A robot's gripper must come off without anyone opening the arm or pulling out its hoses. This part stays on the arm. Datum: the tool face, heights outward.

1. Tool face to ISO 9409-1-63-4-M6: 40 H7 recess, four M6 threads on a 63 mm circle, 6 mm dowel hole at −X on that circle.
2. Gripper: its foot rests at height 14, with an 88 mm bore above. Four M5 countersunk screws enter from outside at height 21, at 0, 80, 180 and 280°.
3. A 9 mm bundle comes out of the arm's middle; two 4 mm hoses are part of it. Each hose ends in an M5 fitting, 8 mm across and 14 mm long, and needs an outlet to the outside. The wires need a tie point at (27, 8).
4. The gripper's floor begins at height 27.
5. Load: 20 kg, centred 100 mm out, doubled by braking.
6. 300 a year.

The part is a shallow cup on one axis, so I turn it from aluminium 6061 tube and anodise it. The arm carries its weight all the time, which speaks against steel.

A 39.96 mm pilot and one pressed dowel locate it in the tool face. Four M6 screws hold its 5 mm floor, with their heads inside the cup. The 32 mm bore passes bundle and hoses.

The rim is 96 mm across up to height 14, where the gripper rests. There the wall is 10 mm thick and takes the two M5 air outlets, at 90 and 270°. Above it a spigot of 87.88 mm, 12 mm long, centres the gripper and carries the side load. At the joint, braking gives 2 × 196 × 0.086 = 34 N m, or under 400 N on a side across 88 mm, which M5 threads in a 6 mm wall hold easily.

The screws' uneven spacing lets the gripper go on only one way. An M3 thread in the floor takes the wires' tie point.

The model, in build123d:

```python
"""Gripper coupling."""

from math import cos, dist, radians, sin, tan
from types import SimpleNamespace as Sizes
from build123d import *

PITCH = {2: 0.4, 2.5: 0.45, 3: 0.5, 4: 0.7, 5: 0.8, 6: 1, 8: 1.25, 12: 1.75, 16: 2}
CLEAR = {2: 2.4, 2.5: 2.9, 3: 3.4, 4: 4.5, 5: 5.5, 6: 6.6, 8: 9, 16: 18}
LEAD_IN = 0.5
SLIP = 0.04
WIDE_SLIP = 0.12
FLANGE_CIRCLE = 63
FLANGE_THREAD = 6
FLANGE_DOWEL = 6
FLANGE_RECESS = 40
COUPLING = Sizes(outside=96, high=14, spigot=88, top=26, room=76, floor=5, pilot=4, bore=32)  # it stays on the flange, and the gripper comes off it as a whole
COUPLING_SCREWS, COUPLING_SCREW_AT = (0, 80, 180, 280), (50.5, 21)  # angles, uneven so that the gripper goes on one way; radius and height of their heads
AIR_PORTS = (90, 270)
AIR_PORT_Z = 9.5
HAND_SADDLE = (27, 8)


def polar(radius, angle):
    return radius * cos(radians(angle)), radius * sin(radians(angle))


def circle_of(diameter, count, start=None):
    """Places on a bolt circle; it straddles the X axis unless start is given."""
    return [polar(diameter / 2, (180 / count if start is None else start) + 360 * k / count) for k in range(count)]


def corners(points):
    """Corners (u, v), (u, v, radius) or (u, v, -chamfer), with each chamfer worked out as two corners."""
    out = []
    for before, point, after in zip([points[-1], *points], points, [*points[1:], points[0]]):
        if len(point) == 3 and point[2] < 0:
            out += [tuple(p - point[2] * (q - p) / dist(point[:2], other[:2]) for p, q in zip(point[:2], other)) for other in (before, after)]
        else:
            out.append(point)
    return out


def polygon(points):
    points = corners(points)
    with BuildSketch(mode=Mode.PRIVATE) as sketch:
        with BuildLine():
            Polyline(*[p[:2] for p in points], close=True)
        make_face()
        for u, v, radius in [p for p in points if len(p) == 3]:
            fillet(sketch.vertices().sort_by_distance((u, v, 0))[0], radius)
    face = sketch.sketch.face()
    return face if face.normal_at().Z > 0 else -face


def section(profile):
    """The half section (radius, height) of a turned piece."""
    return Plane.XZ * polygon(profile)


def turned(profile, axis=Axis.Z):
    plane = Plane.XZ if axis == Axis.Z else Plane((0, 0, 0), x_dir=(0, 0, 1), z_dir=(0, 1, 0))
    return Solid.revolve(plane * polygon(profile), 360, axis)


def rod(diameter, start, end, at=(0, 0), plane=Plane.XY):
    return plane * Solid.make_cylinder(diameter / 2, end - start, Plane((*at, start)))


def tap_drill(thread, depth):
    """The drill's diameter and full depth for a blind thread."""
    return round((thread - PITCH[thread]) * 20) / 20, depth + 2 * PITCH[thread]


def holes(kind, size, places, depth, top=0):
    """A pattern of holes that start at top: "tap", "blind" and "pin" (reamed) are blind; "drill", "ream" and "thread" go through; "sink" is a flat counterbore."""
    return Sizes(kind=kind, size=size, places=places, depth=depth, top=top)


def hole_cutters(plane, *patterns):
    out = []
    for h in patterns:
        end = [(0, -h.depth)]
        if h.kind in ("tap", "pin"):
            drill, deep = tap_drill(h.size, h.depth) if h.kind == "tap" else (round(h.size - 0.2, 1), h.depth + 1)
            end = [(drill / 2, -h.depth), (drill / 2, -deep), (0, -deep - drill / 2 * tan(radians(20)))]
        if h.kind == "blind":
            end = [(0, -h.depth - h.size / 2 * tan(radians(20)))]
        cutter = turned([(0, 0.2), (h.size / 2, 0.2), (h.size / 2, -h.depth), *end])
        out += [plane.location * Pos(*place, h.top) * cutter for place in h.places]
    return out


def radial(radius, z, angle):
    return Plane((*polar(radius, angle), z), x_dir=(0, 0, 1), z_dir=(*polar(1, angle), 0))


def coupling_profile():
    c, pilot = COUPLING, (FLANGE_RECESS - SLIP) / 2
    return [(c.bore / 2, -c.pilot, -1), (pilot, -c.pilot, -LEAD_IN), (pilot, 0), (c.outside / 2, 0, -LEAD_IN), (c.outside / 2, c.high, -0.3), ((c.spigot - WIDE_SLIP) / 2, c.high),
            ((c.spigot - WIDE_SLIP) / 2, c.top, -1), (c.room / 2, c.top, -LEAD_IN), (c.room / 2, c.floor), (c.bore / 2, c.floor, -3)]


def coupling_holes():
    floor = COUPLING.floor
    return [holes("drill", CLEAR[FLANGE_THREAD], circle_of(FLANGE_CIRCLE, 4), floor + 0.2, floor), holes("ream", FLANGE_DOWEL - 0.03, [(-FLANGE_CIRCLE / 2, 0)], floor + 0.2, floor),
            holes("thread", 3, [HAND_SADDLE], floor + 0.2, floor)]


def coupling_threads():
    """Mouth and length of the M5 threads through its wall: for the gripper, and the air outlets."""
    c = COUPLING
    return [(radial(outside / 2, z, angle), (outside - c.room) / 2 + 0.3)
            for outside, z, angles in ((c.spigot, COUPLING_SCREW_AT[1], COUPLING_SCREWS), (c.outside, AIR_PORT_Z, AIR_PORTS)) for angle in angles]


with BuildPart() as coupling:
    revolve(section(coupling_profile()))
    add(hole_cutters(Plane.XY, *coupling_holes()), mode=Mode.SUBTRACT)
    add([rod(5, -length, 0.2, plane=mouth) for mouth, length in coupling_threads()], mode=Mode.SUBTRACT)

result = coupling.part
```
